Needed: the hub of a running wheel for a ceiling-rail vehicle in a clean room, 3,200 a year.

A urethane tread is cast and bonded onto it; the tread has a 36 mm bore, 45 mm outside and is 22 mm wide. Inside, the hub runs on two sealed ball bearings of 12 × 24 × 6 mm. Take the inner end of the tread as zero: the bearings lie at 0 to 6 and 13 to 19 mm, with a 7 mm sleeve between their inner rings. A circlip on the axle holds the outer bearing's inner ring at 19 mm, and the axle ends at 22 mm. The circlip's lugs reach about 9 mm from the axis, and pliers must get at them from outside.

The wheel carries up to 475 N and turns at up to 850 rpm. It has to come off the axle in one piece with its bearings.

Bearings and tread fix both ends of the wall, so the work is in the bore. The hub is turned from 303 stainless bar, 36 mm across and 22 mm wide, the full width of the tread that bonds to it.

Both bearing seats are 23.99 mm, a light press on the 24 mm outer rings. Between them stands a shoulder 7 mm long and 1.2 mm high. It is as long as the sleeve between the inner rings, so the stack fits together without loading the balls sideways. With one bearing on each side of the shoulder, the hub can't creep along the axle.

The outer seat runs on past its bearing to the end face. This leaves a recess 3 mm deep and 24 mm wide, in which the circlip lies protected but open to pliers. Its mouth is rounded by 2 mm; the inner mouth has a 0.4 mm chamfer to lead the bearing in.

The wall over the seats is 6 mm.

CAD program (FreeCAD, mm):

```python
"""Wheel hub."""

import math

import FreeCAD as App
import Part
from FreeCAD import Vector

BEARINGS = {"685": (5, 11, 5), "686": (6, 13, 5), "608": (8, 22, 7), "6901": (12, 24, 6), "6004": (20, 42, 12)}
GRIP = 0.01  # the seats of outer rings are so much under size, M7
WHEEL_W = 22
HUB_D = 36
WHEEL_SPACER = 7

_, seat_d, seat_w = BEARINGS["6901"]
r, far = (seat_d - GRIP) / 2, seat_w + WHEEL_SPACER
fillet = 2

# The half section (radius, height)
corners = [(r, WHEEL_W - fillet), (r, far), (r - 1.2, far), (r - 1.2, seat_w), (r, seat_w),
           (r, 0.4), (r + 0.4, 0), (HUB_D / 2, 0), (HUB_D / 2, WHEEL_W), (r + fillet, WHEEL_W)]
points = [Vector(x, 0, z) for x, z in corners]
middle = Vector(r + fillet - fillet * math.sqrt(0.5), 0, WHEEL_W - fillet + fillet * math.sqrt(0.5))
arc = Part.Arc(points[-1], middle, points[0]).toShape()
profile = Part.Face(Part.Wire(Part.makePolygon(points).Edges + [arc]))

result = profile.revolve(Vector(0, 0, 0), Vector(0, 0, 1), 360)
Part.show(result)
```
